This is the top surface of an indoor disinfection robot: it covers the frame, carries small fittings and gets wiped down. The aluminium frame is 490 x 470 mm, of 15 mm bars, with two more bars beneath at x = ±78 mm. From the centre, M3 frame screws sit at (0 and ±215, ±227.5) and (±237.5, 0), and a lamp's M4 screws at (±78, ±34). The lamp is germicidal: its ultraviolet, 254 and 185 nm, falls on this surface and makes ozone. A stop button and a beacon with 22 mm necks stand at (-166, 188) and (-124, 140). A mains outlet at (5, 170) has three 2.9 mm screws on a 42 mm radius at 45°, 165° and 285°, and a 12 mm cord gland at (-18, 147). A microwave detector looks up from below at (-45, 207). A hand may lean on it with 200 N. Ten a year.

The detector rules out metal, and a flat outline with many holes suits the laser. White acrylic, 4 mm thick, is cut in one pass and wipes clean with mild soapy water. Alcohol must be kept off it, since it crazes acrylic, most of all at laser-cut edges. The lamp's ultraviolet slowly yellows the sheet and makes it brittle, so it is a wearing part: it is looked over at each service and replaced at the first fine cracks.

The sheet is 498 x 474 mm, so it covers the frame's edges by 4 mm at the ends and 2 mm at the sides. Its corners have a 2 mm radius.

Its widest unsupported bay, between a lamp bar and an end bar, is about 145 mm. A hand's 200 N in the middle, spread over a strip as wide as the bay, gives about 19 MPa, well below acrylic's strength. It will sag visibly, by a few millimetres.

Acrylic grows about 0.05 mm per metre and kelvin more than aluminium. Over 475 mm and 20 K that is roughly 0.45 mm, half at each end. The frame holes are therefore 3.8 mm, which leaves 0.4 mm round an M3 screw. The two panel fittings get 22.3 mm holes and the gland 12.2 mm.

CAD program (CadQuery, mm):

```python
"""Deck."""

import math
import cadquery as cq

M3_CLEAR, M4_CLEAR = 3.4, 4.5
BAR = 15
FRAME_L = 490
FRAME_W = 470
POST_X, POST_Y = (FRAME_L - BAR) / 2, (FRAME_W - BAR) / 2
BEARER_X = 78
LAMP_FIX_Y = 34
DECK_L, DECK_W, DECK_T, DECK_CORNER = 498, 474, 4, 2
DECK_HOLE, DECK_SCREW_X = 3.8, 215
DECK_HOLES = [(x, s * POST_Y) for s in (-1, 1) for x in (-DECK_SCREW_X, 0, DECK_SCREW_X)] + [(s * POST_X, 0) for s in (-1, 1)]
NECK_HOLE = 12.2
STOP_AT = (-166, 188)
STOP_HOLE = 22.3
BEACON_AT = (-124, 140)
LAMP_HOLES = [(sx * BEARER_X, sy * LAMP_FIX_Y) for sx in (-1, 1) for sy in (-1, 1)]  # in the deck
OUTLET_AT, OUTLET_TURN = (5, 170), 135
OUTLET_FIX = [(42 * math.cos(math.radians(a)), 42 * math.sin(math.radians(a))) for a in (30, 150, 270)]
OUTLET_GLAND_Y = 32

deck = (
    cq.Workplane("XY")
    .box(DECK_L, DECK_W, DECK_T, centered=(True, True, False))
    .edges("|Z")
    .fillet(DECK_CORNER)
    .faces(">Z")
    .workplane(origin=(0, 0, 0))
    .pushPoints(DECK_HOLES)
    .hole(DECK_HOLE)
    .pushPoints(LAMP_HOLES)
    .hole(M4_CLEAR)
    .pushPoints([STOP_AT, BEACON_AT])
    .hole(STOP_HOLE)
    .transformed(offset=(*OUTLET_AT, 0), rotate=(0, 0, OUTLET_TURN))
    .pushPoints([(0, OUTLET_GLAND_Y)])
    .hole(NECK_HOLE)
    .pushPoints(OUTLET_FIX)
    .hole(M3_CLEAR)
)

result = deck
```
